Weld current of up to 400 A flows through a steel shaft that turns a welding fixture, and this part must keep it out of the shaft's ball bearing. From its 70 mm shoulder the shaft has a 53.9 mm journal, 54 mm long; the bearing has a 60 mm bore, is 28 mm wide, and begins nominally 6 mm from that shoulder, but the shaft must be free to slide 3 mm closer as long weldments vary and grow. The bearing carries 2.2 kN at up to 20 rpm in a dry, dusty shop, and 40 pieces are needed a year.

Shaft and bearing leave a ring 3 mm thick, which must insulate and carry load. Phenolic does both: the pressure is only 2,200 / (60 × 28) = 1.3 MPa. It is turned from rod, which suits forty pieces.

The bore is 54 mm, so there is a thin gap for adhesive on the journal. The outside is 59.97 mm and slides in the bearing's bore, which gives the shaft its axial freedom.

A flange 70 mm across and 3 mm thick covers the shaft's shoulder. Without it, the shoulder could touch the inner ring at the end of its travel and pass current. It uses half of the 6 mm and leaves the 3 mm of float. The sleeve covers the whole 54 mm of journal, so no bare steel faces the bearing. Chamfers ease it on and in.

The model, in build123d:

```python
"""Tail sleeve. Keeps the weld current out of the tail bearing.
z runs along the shaft from its end face on the fixture; the shoulder, where the sleeve begins, lies at z = 94."""

from build123d import *

LEAD = 0.5  # lead-in chamfer
TAIL_ARM_FACE = 4100
TAIL_ARM_THICK = 50
TAIL_BEARING = (60, 110, 28)  # 2212, self-aligning
TAIL_SLEEVE_BORE, TAIL_SLEEVE_FLANGE = 54, 3  # phenolic, between a tail shaft and its bearing
FLOAT = 3  # the sleeve's flange stands this far off the bearing, for the scatter and the heat of the long weldments
TAIL_SHAFT_D = 70
CRANK_X, CRANK_THICK = 3980, 20


def turn(profile):
    """Revolves corners (diameter, z) about z; a third number chamfers that corner."""
    points = []
    for before, corner, after in zip(profile[-1:] + profile[:-1], profile, profile[1:] + profile[:1]):
        here = Vector(corner[0] / 2, corner[1])
        points += [here + (Vector(p[0] / 2, p[1]) - here).normalized() * corner[2] for p in (before, after)] if len(corner) > 2 else [here]
    with BuildSketch(Plane.XZ) as outline:
        with BuildLine():
            Polyline(*points, close=True)
        make_face()
    revolve(outline.sketch, Axis.Z)


JOURNAL_FROM = TAIL_ARM_FACE + TAIL_ARM_THICK
TAIL_SHAFT_FROM = CRANK_X + CRANK_THICK
TAIL_SHOULDER, TAIL_END = TAIL_ARM_FACE - FLOAT - TAIL_SLEEVE_FLANGE - TAIL_SHAFT_FROM, JOURNAL_FROM - 2 - TAIL_SHAFT_FROM

d, neck = TAIL_BEARING[0] - 0.03, TAIL_SHOULDER + TAIL_SLEEVE_FLANGE
with BuildPart() as bush:
    turn([(TAIL_SLEEVE_BORE, TAIL_SHOULDER, LEAD), (TAIL_SHAFT_D, TAIL_SHOULDER, LEAD), (TAIL_SHAFT_D, neck, LEAD), (d, neck), (d, TAIL_END, 1), (TAIL_SLEEVE_BORE, TAIL_END, LEAD)])

result = bush.part
```
